The cap closes the rear of a small hydraulic cylinder that turns with a rotary table's spindle, at up to 50 rpm. It also lets the oil in. Build 400 a year.

Measured into the cylinder from its rear face:
- The cylinder is 85 mm across, with a 55 mm bore. Six M5 threads, 20 mm deep, lie on a 69 mm circle.
- A flat-faced piston rests against the cap at 8 mm, pressed there by a spring with 1.7 kN. Oil at 25 bar must push it off without relying on leakage between the faces.
- Behind the cap, a rotary union screws in on the axis with a G3/8 thread 12 mm long. Nothing else may stand out of the turning rear face.

Coolant runs over the outside.

At 25 bar the oil pushes the cap back with 2.5 × 2,376 = 5.9 kN, or 1 kN for each of six M5 screws. A turned cap of C45, 82 mm across and 12 mm thick, is ample, and it is painted against coolant. The heads are sunk 5.5 mm, so they lie below the rear face.

The spigot, 54.97 mm by 8 mm, centres the cap and stops the piston. Its groove is 4 mm wide and 2.5 mm deep, and squeezes a 3 mm O-ring by 17%.

Starting the piston decides the inner face. With only the G3/8 opening, 218 mm² would be under oil and give 545 N, against a spring of 1.7 kN. A recess 40 mm across and 2 mm deep raises this to at least 1,257 mm² and 3.1 kN. The G3/8 bore is 18 mm long, which takes the union's whole thread.

The part in FreeCAD (millimetres):

```python
"""Cylinder cap. z = 0 is its own rear face; z runs into the cylinder, whose rear face lies at z = 12."""

from math import cos, radians, sin

import FreeCAD as App
import Part
from FreeCAD import Vector

G38 = 16.662
CLEAR = {4: 4.5, 5: 5.5, 6: 6.6, 8: 9, 10: 11}  # ISO 273 clearance holes
COUNTERBORE = {5: 9.5, 8: 14, 10: 17.5}
SLIP = 0.03
EDGE = 0.5
GLAND_W = 4
GLAND_H = 2.5


def circle(d, count, start=0):
    """Evenly spaced places on a bolt circle."""
    return [polar(d / 2, start + 360 * k / count) for k in range(count)]


def polar(r, angle):
    return r * cos(radians(angle)), r * sin(radians(angle))


CAP_D = 82
CAP_T = 12
DRAW_BORE = 55
CAP_SPIGOT = 8
CAP_OUT, CAP_IN = [(CAP_D, CAP_T), (DRAW_BORE - SLIP, CAP_SPIGOT)], [(G38, CAP_T + CAP_SPIGOT - 2), (40, 2)]
CAP_GROOVE = (CAP_T + 2, GLAND_W, DRAW_BORE, DRAW_BORE - 2 * GLAND_H)  # z, width, mouth, root
CAP_SCREWS = (5, 25, circle(69, 6, 30))  # size, length, spots
CAP_SINK = 5.5


def contour(steps, side=1):
    """The (radius, z) line of a stepped outside (side 1) or bore (side -1), with its edges broken."""
    points = []
    z = 0
    for before, step, after in zip([None, *steps], steps, [*steps[1:], None]):
        r, long = step[0] / 2, step[1]
        first, last = (long > 2 * EDGE and (not other or side * (r - other[0] / 2) > EDGE) for other in (before, after))
        points += [(r - side * EDGE, z), (r, z + EDGE)] if first else [(r, z)]
        points += [(r, z + long - EDGE), (r - side * EDGE, z + long)] if last else [(r, z + long)]
        z += long
    return points


def half_section(outside, inside):
    """The face that a turned piece is revolved from."""
    points = [Vector(r, 0, z) for r, z in contour(outside) + contour(inside, -1)[::-1]]
    return Part.Face(Part.makePolygon(points + points[:1]))


cap = half_section(CAP_OUT, CAP_IN).revolve(Vector(0, 0, 0), Vector(0, 0, 1), 360)

z, width, mouth, root = CAP_GROOVE
groove = Part.makeCylinder(mouth / 2, width, Vector(0, 0, z)).cut(
    Part.makeCylinder(root / 2, width, Vector(0, 0, z))
)
cap = cap.cut(groove)

size, _, spots = CAP_SCREWS
for x, y in spots:
    spot = Vector(x, y, 0)
    hole = Part.makeCylinder(CLEAR[size] / 2, CAP_T + 1, spot)
    sink = Part.makeCylinder(COUNTERBORE[size] / 2, CAP_SINK, spot)
    cap = cap.cut(hole.fuse(sink))

result = cap
Part.show(result)
```
